This part ends the swing of a hand-guided jib arm at each end of its arc. It turns with the arm and strikes a fixed rubber-like buffer.

Heights are from the top of the fixed flange; everything lies 145 mm from the slewing axis.
- Buffer: 15 mm across, from 0 to 11 mm.
- A 4 mm stainless disc turns with the arm, from 13 to 17 mm, and has a 10.3 mm hole here.
- A 3 mm aluminium floor, also turning, has its underside at 68 mm and a 6.6 mm hole for an M6 screw from above.
- The part must never touch the flange.
- Blow: 2.8 kN, level, from either side.

Dry indoor use. Sixty are needed a year.

The thin floor can hold the stop up but can't take 2.8 kN. The disc can, so the stop is a plain 10 mm pin that hangs from the floor and passes through the disc's hole with 0.3 mm of play.

It is 66 mm long. Its end stays 2 mm above the flange and overlaps the buffer by 9 mm. The blow lands about 8.5 mm below the disc's middle: 2,800 × 8.5 = 23.8 N·m, or 242 MPa in a 10 mm pin. The floor's screw sees only some 450 N.

For repeated blows at that stress I use pre-hardened 42CrMo4, which needs no heat treatment afterwards. Drawn bar already has the right diameter, so the pin is only sawn, faced, chamfered and tapped M6, 11 mm deep, at the top. Blackening is enough indoors.

The part in OpenSCAD (millimetres):

```openscad
// Slew stop. z = 0 is its top, on the floor's underside: 68 above the top of the flange.

$fn = 96;
eps = 0.01;

FLANGE_Z = 2080;
FLANGE_T = 22;
RING_Z = FLANGE_Z + FLANGE_T;
RING_OUTER_Z = 17;
RING_OUTER_H = 25;
STOP_D = 10;
HEAD_Z = RING_Z + RING_OUTER_Z + RING_OUTER_H;
HEAD_T = 26;
SLEW_STOP_Z = RING_Z + 2 - HEAD_Z - HEAD_T;  // it hangs from the cover's floor through the disc, which takes its 2.8 kN
SLEW_STOP_TAP_D = 6;
SLEW_STOP_TAP_DEPTH = 11;
SLEW_STOP_TAP_PITCH = 1;
EDGE = 0.5;

// A turned pin from z0 up to z1, with each end chamfered.
module turned(d, z0, z1, edge = EDGE) {
    r = d / 2;
    rotate_extrude()
        polygon([
            [0, z0], [r - edge, z0], [r, z0 + edge],
            [r, z1 - edge], [r - edge, z1], [0, z1]
        ]);
}

// A bore down from z = 0.
module bore(d, depth) {
    translate([0, 0, -depth])
        cylinder(d = d, h = depth + eps);
}

// A blind thread down from z = 0, with the drilled hole under it.
module blind_tap(d, depth, pitch) {
    bore(d, depth);
    bore(d - pitch, depth + 2 * pitch);
}

difference() {
    turned(STOP_D, SLEW_STOP_Z, 0);
    blind_tap(SLEW_STOP_TAP_D, SLEW_STOP_TAP_DEPTH, SLEW_STOP_TAP_PITCH);
}
```
